- Skirt round the foot of a suction pool cleaner. It confines the suction to the floor so that the cleaner is held down, by some 20 N.
- Even when sucked down, it must let water and sand in along the floor: 2000 mm² or more at its rim.
- It has to bend over uneven floors and into corners, and turn freely on the foot.
- Foot, measured from the floor and the foot's axis: a round skirt 102 mm across; a flange above, 118 mm across, underside at 17.9 mm; a ring below, 116 mm across, top at 13.7 mm.
- Room: 450 mm across, 20 mm high.
- Chlorinated water, full sun, 6 hours a day in season.
- 30,000 a year.

The disc has to seal and leak at once, so its outer part is pleated. It is 400 mm across, moulded in TPU. Its 120 radial pleats are hollow and open at the rim, each about 6.5 mm high and 4.8 mm wide at the floor. Together they leave about 2200 mm² open when the rim lies flat on the floor. Their walls are 1.1 mm, so the rim stays soft.

The plain centre could still suck itself onto the floor. Twelve ribs under it end 3 mm above the floor and stop it, and three 8 mm vents go through it.

At the bore a 3.4 mm lip runs in the foot's 4.2 mm groove. The bore is 103 mm over the 102 mm skirt, so grit doesn't bind it at once.

All hollows open downward, so a plain two-part mould with a core from below forms them.

The model, in CadQuery:

```python
"""Disc."""

import math
import cadquery as cq

DRAFT = 1
PLAY = 0.25  # running play between mouldings
DISC_R, DISC_WEB_R, DISC_PLAIN_R = 200, 196, 126
DISC_WALL, DISC_LIP, DISC_LIP_R = 2.8, 3.4, 58
DISC_SEAT = 14  # underside at the bore
DISC_SHOULDER = 8.6  # underside where the fins begin
FIN_COUNT, FIN_TOP, FIN_DRAFT, FIN_FALL = 120, 1.4, 17, 5
FIN_CREST = [(DISC_PLAIN_R - 9, 11.2), (165, 12.3), (DISC_R - 1, 8.5)]
FIN_ROOT = (158, 6.3)  # lies within the web
PLEAT_WALL, PLEAT_ROOF = 1.1, 2  # each fin is a pleat, open below and at the rim
RUNNER_COUNT, RUNNER_SPAN, RUNNER_T, RUNNER_CLEAR = 12, (70, 142), 1.8, 3  # ribs that keep the plain centre off the floor
VENT_COUNT, VENT_D, VENT_R, VENT_ANGLE = 3, 8, 85, 44
SKIRT_R = 51


def tan(angle):
    return math.tan(math.radians(angle))


def disc_dome(inner, outer):
    """A point midway on the arc between two (radius, height) points, about a centre on the disc's axis."""
    centre = (math.hypot(*inner) ** 2 - math.hypot(*outer) ** 2) / (2 * (inner[1] - outer[1]))
    return (DISC_PLAIN_R, centre + math.sqrt(inner[0] ** 2 + (inner[1] - centre) ** 2 - DISC_PLAIN_R ** 2))


def disc_underside():
    """The room under the disc."""
    inner, outer = (DISC_LIP_R, DISC_SEAT), (DISC_WEB_R - 6, 0)
    return (
        cq.Workplane("XZ")
        .polyline([outer, (DISC_WEB_R - 6, -5), (0, -5), (0, DISC_SEAT), inner])
        .threePointArc(disc_dome(inner, outer), outer)
        .close()
        .revolve(360, (0, 0), (0, 1))
    )


def pleat(inset=0.0, past=0.0):
    """A fin with an arched crest, solid; it grows out of the plain centre and stands out at the edge.
    With an inset it is the way under the fin, by which water and dirt come in along the floor"""
    (r0, z0), (r1, z1), (r2, z2) = FIN_CREST
    fall, deep, roof = -tan(FIN_FALL), 18, inset * PLEAT_ROOF / PLEAT_WALL
    apex = z1 - fall * r1 + FIN_TOP / 2 / tan(FIN_DRAFT) - inset / math.sin(math.radians(FIN_DRAFT))
    crest = [(r0, z0 - roof), (r1, z1 - roof), (r2 + past + roof * (DISC_R - r2) / z2, z2 - roof)]
    wedge = (
        cq.Workplane(cq.Plane(origin=(0, 0, apex), xDir=(0, 1, 0), normal=(1, 0, fall)))
        .polyline([(0, 0), (-deep * tan(FIN_DRAFT), -deep), (deep * tan(FIN_DRAFT), -deep)])
        .close()
        .extrude(DISC_R + 10)
    )
    return (
        cq.Workplane("XZ")
        .moveTo(*crest[0])
        .threePointArc(crest[1], crest[2])
        .lineTo(DISC_R + past, -past)
        .lineTo(DISC_WEB_R - 5 - 2 * inset, -past)
        .lineTo(FIN_ROOT[0], FIN_ROOT[1] - 1.5 * roof)
        .lineTo(r0, z0 - 0.5 - 1.5 * roof)
        .close()
        .extrude(5, both=True)
        .intersect(wedge)
    )


def disc_runner():
    """A rib under the plain centre, with sloping ends"""
    start, end = RUNNER_SPAN
    foot, top = RUNNER_T / 2, DISC_SEAT + DISC_LIP
    head = foot + (top - RUNNER_CLEAR) * tan(DRAFT)
    drafted = (
        cq.Workplane("YZ")
        .polyline([(-foot, RUNNER_CLEAR), (foot, RUNNER_CLEAR), (head, top), (-head, top)])
        .close()
        .extrude(DISC_R)
    )
    return (
        cq.Workplane("XZ")
        .polyline([
            (start, DISC_SEAT + 0.5),
            (start + 12, RUNNER_CLEAR),
            (end - 6, RUNNER_CLEAR),
            (end, DISC_SHOULDER - 1),
            (DISC_PLAIN_R, DISC_SHOULDER + 1),
        ])
        .close()
        .extrude(RUNNER_T, both=True)
        .intersect(drafted)
    )


def around(part, count, start=0):
    """Copies of a part, turned about the disc's axis."""
    shape = part.val()
    return cq.Workplane("XY").polarArray(0, start, 360, count).eachpoint(lambda loc: shape.moved(loc))


bore, lip = SKIRT_R + 2 * PLAY, DISC_SEAT + DISC_LIP
inner, outer = (DISC_LIP_R + 4, DISC_SEAT + DISC_WALL), (DISC_WEB_R - 0.2, DISC_WALL - 0.8)
web = (
    cq.Workplane("XZ")
    .polyline([outer, (DISC_WEB_R, 0), (bore - 1, 0), (bore + 0.2, lip), (DISC_LIP_R, lip), inner])
    .threePointArc(disc_dome(inner, outer), outer)
    .close()
    .revolve(360, (0, 0), (0, 1))
    .cut(disc_underside())
)
web = web.union(around(disc_runner(), RUNNER_COUNT, 180 / FIN_COUNT))

vents = (
    cq.Workplane("XY", origin=(0, 0, lip))
    .polarArray(VENT_R, VENT_ANGLE, 360, VENT_COUNT)
    .circle(VENT_D / 2)
    .extrude(DISC_SHOULDER - lip)
)
web = web.cut(vents)

fin, tunnel = pleat(), pleat(PLEAT_WALL, 0.3)
web = web.union(around(fin, FIN_COUNT)).cut(around(tunnel, FIN_COUNT))

result = web
```
